- Roof for the travelling table of a wafer grinder. It joins two bellows and keeps slurry off the slides and belt below.
- Datum: the chuck's axis and the tops of four 16 mm posts with M6 threads, at ±122 mm across and ±108 mm along the travel.
- The chuck's housing, 120 mm in diameter, rises 2 mm above the datum. A tube collar, 150 mm outside and 146 mm inside, stands on the cover round it.
- The bellows are 352 mm wide with 65 mm legs and end 130 mm before and behind the axis. Their gaskets lie 2 mm above the datum, each under four M4 screws at ±50 and ±150 mm, 121 mm from the axis.
- Below the datum: dams at ±140 mm, tops 33 mm; glide strips on them, 24 mm; the pan's floor, 81.5 mm.
- The table travels 500 mm, through a 360 mm mouth.
- 40 a year.

The cover has to carry on the bellows' outline and shed water outside the dams. I fold it from one piece of 2 mm 304 sheet, which stands the wet slurry and needs no tool at 40 a year.

It measures 352 × 260 mm, so both bellows' frames meet its ends squarely, and it passes the mouth with 4 mm on each side. The side skirts are 65 mm deep. They hang 30 mm below the dams' tops, so water drips into the pan, and still clear its floor by 18.5 mm. The end flanges must cross the glide strips, so they are only 23 mm deep and pass about 3 mm above them.

The 146 mm opening matches the collar's bore and leaves 13 mm round the housing. Four 6.6 mm holes take the post screws. The bellows' screws go into clinch nuts in eight 5.4 mm holes, because nobody can hold a loose nut under the fitted cover.

The model, in build123d:

```python
"""Table cover, drawn upside down. Origin: the chuck's axis, on the cover's top face; +z points down, and the posts' tops lie at z = 2."""

from build123d import *

def both(u, *vs):
    """A pattern that is symmetric about the middle: -u and +u at each v."""
    return [(side * u, v) for v in vs for side in (-1, 1)]


def corners(u, v):
    return both(u, -v, v)


def span(size, middle=0):
    return middle - size / 2, middle + size / 2


SHEET, HEAVY_SHEET = 1.5, 2
CORNER_GAP = 0.3
COVER_W = 352
COVER_L = 260
COVER_POSTS = corners(122, 108)
COLLAR_D = 150
SKIRT_H = 65
FOLD_DEPTH = 26
BELLOWS_SCREWS_X = (-150, -50, 50, 150)
BELLOWS_SCREW_IN = 9
COVER_SCREWS = [(x, y) for x in BELLOWS_SCREWS_X for y in span(COVER_L - 2 * BELLOWS_SCREW_IN)]
METRIC = {3: (0.5, 3.4, 5.5, 2.5), 4: (0.7, 4.5, 7, 3), 5: (0.8, 5.5, 8.5, 4), 6: (1, 6.6, 10, 5), 8: (1.25, 9, 13, 6),
          10: (1.5, 11, 16, 8), 12: (1.75, 13.5, 18, 10), 16: (2, 17.5, 24, 14)}
CLINCH = {4: (5.4, 7.9), 5: (6.4, 8.7)}  # self-clinching nuts: hole and body
ADD, CUT, MIDDLE = Mode.ADD, Mode.SUBTRACT, [(0, 0)]
ACROSS = {"X": Plane.YZ, "Y": Plane.XZ, "Z": Plane.XY}
ALONG = {"X": Vector(1, 0, 0), "Y": Vector(0, 1, 0), "Z": Vector(0, 0, 1)}


def outline(points, r=0):
    with BuildSketch() as sketch:
        Polygon(*points, align=None)
        if r:
            fillet(sketch.vertices(), r)
    return sketch.sketch


def mirrored(half):
    """The corners of a symmetric outline, from those of its right half."""
    return half + [(-u, v) for u, v in reversed(half)]


def prism(sketch, a, b, axis="Z", mode=ADD):
    extrude(Pos(ALONG[axis] * min(a, b)) * (ACROSS[axis] * sketch), abs(b - a), dir=ALONG[axis], mode=mode)


def pad(size, a, b, at=MIDDLE, axis="Z", r=0, mode=ADD):
    """Rectangles of one size, with corner radius r."""
    with BuildSketch() as sketch:
        with Locations(*at):
            RectangleRounded(*size, r) if r else Rectangle(*size)
    prism(sketch.sketch, a, b, axis, mode)


def rod(d, a, b, at=MIDDLE, axis="Z", mode=ADD):
    with BuildSketch() as sketch:
        with Locations(*at):
            Circle(d / 2)
    prism(sketch.sketch, a, b, axis, mode)


def hole(d, a, b, at=MIDDLE, axis="Z"):
    rod(d, a, b, at, axis, CUT)


def clearance(m, a, b, at=MIDDLE, axis="Z"):
    hole(METRIC[m][1], a, b, at, axis)


def folded(points, t=SHEET, r=None):
    """The section of a folded sheet: the metal lies left of the path, and each bend has the inside radius r."""
    r, path = r or t, [Vector(*p) for p in points]
    ways = [(b - a).normalized() for a, b in zip(path, path[1:])]
    lefts = [Vector(-w.Y, w.X) for w in ways]
    other = [p + (a + b) * (t / (1 + a.dot(b))) for p, a, b in zip(path, [lefts[0], *lefts], [*lefts, lefts[-1]])]
    with BuildSketch() as section:
        Polygon(*path, *reversed(other), align=None)
        for k in range(1, len(path) - 1):
            outside, inside = (path[k], other[k]) if ways[k - 1].cross(ways[k]).Z > 0 else (other[k], path[k])
            fillet(section.vertices().sort_by_distance(inside)[0], r)
            fillet(section.vertices().sort_by_distance(outside)[0], r + t)
    return section.sketch


def tray(w, h, depth, t=SHEET, side_r=None, end_depth=None):
    """A sheet with its outer face on z = 0 and four flanges folded up. Above the corner reliefs they reach out to meet."""
    side_r, end_depth, short = side_r or 2 * t, end_depth or depth, t + CORNER_GAP
    prism(folded([(-w / 2, depth), (-w / 2, 0), (w / 2, 0), (w / 2, depth)], t, side_r - t), *span(h - 4 * t), "Y")
    prism(folded([(-h / 2, end_depth), (-h / 2, 0), (h / 2, 0), (h / 2, end_depth)], t), *span(w - 2 * side_r), "X")
    pad((t, h - 2 * short), side_r + t, depth, both((w - t) / 2, 0))
    end = outline(mirrored([(w / 2 - side_r, 3 * t), (w / 2 - short, side_r + t), (w / 2 - short, end_depth)]))
    for y in span(h - t):
        prism(end, *span(t, y), "Y")


with BuildPart() as part:
    tray(COVER_W, COVER_L, SKIRT_H, HEAVY_SHEET, end_depth=FOLD_DEPTH - 3)
    hole(COLLAR_D - 2 * HEAVY_SHEET, 0, HEAVY_SHEET)
    clearance(6, 0, HEAVY_SHEET, COVER_POSTS)
    hole(CLINCH[4][0], 0, HEAVY_SHEET, COVER_SCREWS)

result = part.part
```
